This is the small half of a compound gear that turns at up to 6,400 rpm on a fixed, hardened 2 mm pin, greased for life. Measured up from the fixed thrust face at the pin's foot, a 1 mm thick aluminium wheel that brings in 0.06 N m at stall lies at 0.1 to 1.1 mm and has to be joined to it, with a hole that may be shaped to suit. The driven wheel (49 teeth, module 0.3, 20 degrees, shift -0.4, teeth thinned by 0.05 mm for backlash, 9.2 mm away) lies at 1.35 to 2.75 mm, and the next gear on the pin starts at 3.05 mm. We need 8,000 a year.

Module 0.3 with 49 and 12 teeth gives 9.15 mm centres. A shift of +0.57 against the wheel's -0.4 opens them to the required 9.2 mm, and it also keeps twelve teeth free of undercut.

The piece is turned, reamed and hobbed from 16MnCr5, and the teeth are then case-hardened, because each of them meets its wheel four times as often as a wheel tooth does.

To carry the aluminium wheel, the same teeth are cut down from 4.54 to 3.9 mm over the lowest 1.05 mm. They key into a toothed hole, so torque doesn't depend on friction alone, and the full teeth above form the shoulder. A 0.2 mm chamfer guides the press.

That spigot passes the wheel by 0.05 mm, so steel and not aluminium runs on the thrust face. The bore is 2.03 mm, and 0.58 mm of metal remains to the tooth roots. The length is 2.95 mm, which leaves 0.1 mm of end play.

The model, in CadQuery:

```python
"""First pinion, from the spigot's lower end, which stands 0.05 above the thrust face with the end play shared equally."""

import math
import cadquery as cq

SMALL_LEAD_IN = 0.15
SHIFT = 0.4
SPREAD = 0.17  # further shift that opens the centres from 9.15 to 9.2
MODULE, COUNT, ANGLE = 0.3, 12, 20
TOOTH_SHIFT = SHIFT + SPREAD
TIP_D = MODULE * (COUNT + 2 + 2 * TOOTH_SHIFT)
PIN_D = 2
GEAR_PLAY = 0.03
LENGTH = 2.95
SPIGOT_D, SPIGOT_LENGTH = 3.9, 1.05
HOLE_D = 3.5


def polar(radius, angle):
    return radius * math.cos(angle), radius * math.sin(angle)


def toothed():
    """Involute teeth, one of them on +X, with radial flanks below the base circle."""
    angle, pitch_r = math.radians(ANGLE), MODULE * COUNT / 2
    base_r = pitch_r * math.cos(angle)
    outer_r = TIP_D / 2
    inner_r = pitch_r - MODULE * (1.25 - TOOTH_SHIFT)
    thickness = MODULE * (math.pi / 2 + 2 * TOOTH_SHIFT * math.tan(angle))

    def half(r):
        slope = math.acos(min(base_r / r, 1))
        return thickness / (2 * pitch_r) + math.tan(angle) - angle - math.tan(slope) + slope

    radii = [base_r + (outer_r - base_r) * k / 4 for k in range(5)]
    step = 2 * math.pi / COUNT
    outline = cq.Workplane("XY").moveTo(*polar(inner_r, -half(inner_r)))
    for k in range(COUNT):
        a = k * step
        rising = [polar(r, a - half(r)) for r in radii]
        falling = [polar(r, a + half(r)) for r in reversed(radii)]
        outline = (
            outline.lineTo(*rising[0])
            .spline(rising[1:], includeCurrent=True)
            .threePointArc(polar(outer_r, a), falling[0])
            .spline(falling[1:], includeCurrent=True)
            .lineTo(*polar(inner_r, a + half(inner_r)))
            .threePointArc(polar(inner_r, a + step / 2), polar(inner_r, a + step - half(inner_r)))
        )
    return outline.close()


# the blank above the spigot is wider than the teeth, which trim it
blank = (
    cq.Workplane("XY")
    .circle(SPIGOT_D / 2)
    .extrude(SPIGOT_LENGTH)
    .faces("<Z")
    .chamfer((SPIGOT_D - HOLE_D) / 2)
    .faces(">Z")
    .workplane()
    .circle(TIP_D)
    .extrude(LENGTH - SPIGOT_LENGTH)
)

result = (
    blank.intersect(toothed().extrude(LENGTH))
    .faces(">Z")
    .workplane(origin=(0, 0, LENGTH))
    .hole(PIN_D + GEAR_PLAY)
    .faces("<Z")
    .edges(cq.selectors.RadiusNthSelector(0))
    .chamfer(SMALL_LEAD_IN)
)
```
